One hand crank serves both input shafts of a sausage stuffer, and the user moves it across by hand several times a day. 3,000 a year.

Datum is the shoulder where the shaft's square begins, outward positive. Both shafts have an 11.9 mm square, 20 mm long. They are parallel, 39.4 mm apart, and end level; the idle one is 16 mm across. The frame's edges stand out to 6 mm, so knuckles need room beyond that.

The grip turns on a steel axle with an M10 × 1.5 thread, 16.5 mm long, secured by a nut 5 mm thick. The grip itself is 80 mm long.

Stuffing takes 7.8 Nm on the slow shaft, with no more than 60 N at the hand; a blocked outlet can bring 16 Nm. The crank must not slip off in use. It meets salt, fat and detergent.

At 7.8 Nm a radius of 130 mm would just do for 60 N. I take 185 mm, which brings the hand force down to 42 N.

The arm has to sweep over the end of the idle shaft. It climbs steeply from the hub and runs on 41 mm outboard, so it clears that end by about 4 mm and keeps knuckles off the frame.

I die cast it in A380 aluminium, parted along the inner face, with 1.5 degrees of draft. The arm is 10 mm thick and fluted on both sides down to a 6 mm web. At 16 Nm even the web alone, some 17 mm wide at the knee, sees only about 40 MPa in bending.

The 12 mm square is broached through the 23 mm hub and slides easily on either shaft. A pad on the hub, opposite the arm, is tapped M5 for a thumb screw that holds it there. The eye at the far end is tapped M10 through its 10 mm for the axle.

The model, in CadQuery:

```python
"""Crank."""

from math import acos, atan2, cos, hypot, sin, sqrt
import cadquery as cq

SQUARE = 12
DRAFT = 2
CRANK_R, CRANK_HUB, CRANK_HUB_L, CRANK_EYE, CRANK_DRAFT = 185, 24, 23, 21.5, 1.5
ARM_Z, ARM_T, ARM_KNEE, ARM_ROOT, ARM_TIP, ARM_WEB, ARM_RIB = 41, 10, 44, 21, 16, 6, 4
THUMB_Z = 10
THUMB_PAD = 14.5
THUMB_PAD_W = 10
AXLE_THREAD = 10


def belted(workplane, *circles):
    """The outline of a belt round circles (x, y, r), given anticlockwise."""
    points = []
    for (x0, y0, r0), (x1, y1, r1) in zip(circles, circles[1:] + circles[:1]):
        a = atan2(y1 - y0, x1 - x0) - acos((r0 - r1) / hypot(x1 - x0, y1 - y0))
        points += [(x0 + r0 * cos(a), y0 + r0 * sin(a)), (x1 + r1 * cos(a), y1 + r1 * sin(a))]
    outline = workplane.moveTo(*points[0])
    for k in range(0, len(points), 2):
        following = points[(k + 2) % len(points)]
        outline = outline.lineTo(*points[k + 1]).tangentArcPoint(following, relative=False)
    return outline.close()


def arm_line(lift):
    """The inner face of the cranked arm as (radius, z), moved across its thickness by lift."""
    rise = ARM_Z / (ARM_KNEE - CRANK_HUB / 2)
    shift = 1.3 * lift * sqrt(1 + rise ** 2)
    return [(-CRANK_R, shift - (CRANK_R + CRANK_HUB / 2) * rise), (ARM_KNEE + (lift - shift) / rise, ARM_Z + lift), (2 * CRANK_R, ARM_Z + lift)]


def arm_layer(low, high):
    """All that lies between two such lines."""
    points = arm_line(low) + arm_line(high)[::-1]
    side = cq.Sketch().polygon(points + points[:1]).vertices("not(<X or >X)").fillet(15).reset()
    return cq.Workplane("XZ").placeSketch(side).extrude(2 * CRANK_HUB, both=True)


def arm_groove(side):
    """The flute in the outer (1) or inner (-1) face of the arm; it opens toward that side."""
    floor, reach = (ARM_T + side * ARM_WEB) / 2, 3 * ARM_Z
    ends = (CRANK_HUB / 2 + 3 - 2 * side, ARM_ROOT), (CRANK_R - CRANK_EYE / 2 - 2, ARM_TIP - 1)
    start = cq.Plane((0, 0, (ARM_Z + ARM_T) * (1 - side) / 2), (1, 0, 0), (0, 0, side))
    return (
        belted(cq.Workplane(start), *[(x, 0, width / 2 - ARM_RIB - 1 - side) for x, width in ends])
        .extrude(reach, taper=-DRAFT)
        .intersect(arm_layer(floor, floor + side * ARM_T))
        .edges()
        .filter(lambda e: abs(e.tangentAt(0.5).z) < 0.9 and abs(e.Center().y) > 1)
        .fillet(1)
    )


def hub_pocket():
    # Cores out the thick place where the arm meets the hub
    cone = cq.Solid.makeCone(3.6, 3.2, CRANK_HUB_L / 2, pnt=cq.Vector(CRANK_HUB / 2 + 1, 0, 0))
    return cq.Workplane(obj=cone).edges(">Z").fillet(2)


arm_outline = (
    cq.Sketch()
    .polygon([(0, -ARM_ROOT / 2), (CRANK_R, -ARM_TIP / 2), (CRANK_R, ARM_TIP / 2), (0, ARM_ROOT / 2), (0, -ARM_ROOT / 2)])
    .push([(CRANK_R, 0)])
    .circle(CRANK_EYE / 2)
    .reset()
    .clean()
)
arm = (
    cq.Workplane("XY")
    .placeSketch(arm_outline)
    .extrude(ARM_Z + ARM_T, taper=CRANK_DRAFT)
    .intersect(arm_layer(0, ARM_T))
    .cut(arm_groove(1))
)

hub_outline = (
    cq.Sketch()
    .circle(CRANK_HUB / 2)
    .push([(-THUMB_PAD / 2, 0)])
    .rect(THUMB_PAD, THUMB_PAD_W)
    .reset()
    .clean()
)
hub = cq.Workplane("XY").placeSketch(hub_outline).extrude(CRANK_HUB_L, taper=CRANK_DRAFT)

crank = (
    arm.union(hub)
    .cut(arm_groove(-1))
    .cut(hub_pocket())
    .cut(cq.Workplane("XY").rect(SQUARE, SQUARE).extrude(CRANK_HUB_L))  # fits either shaft
    .cut(cq.Workplane("YZ", origin=(-THUMB_PAD, 0, THUMB_Z)).circle(2.5).extrude(THUMB_PAD))
    .cut(cq.Workplane("XY", origin=(CRANK_R, 0, 0)).circle(AXLE_THREAD / 2).extrude(ARM_Z + ARM_T))
)

result = crank
```
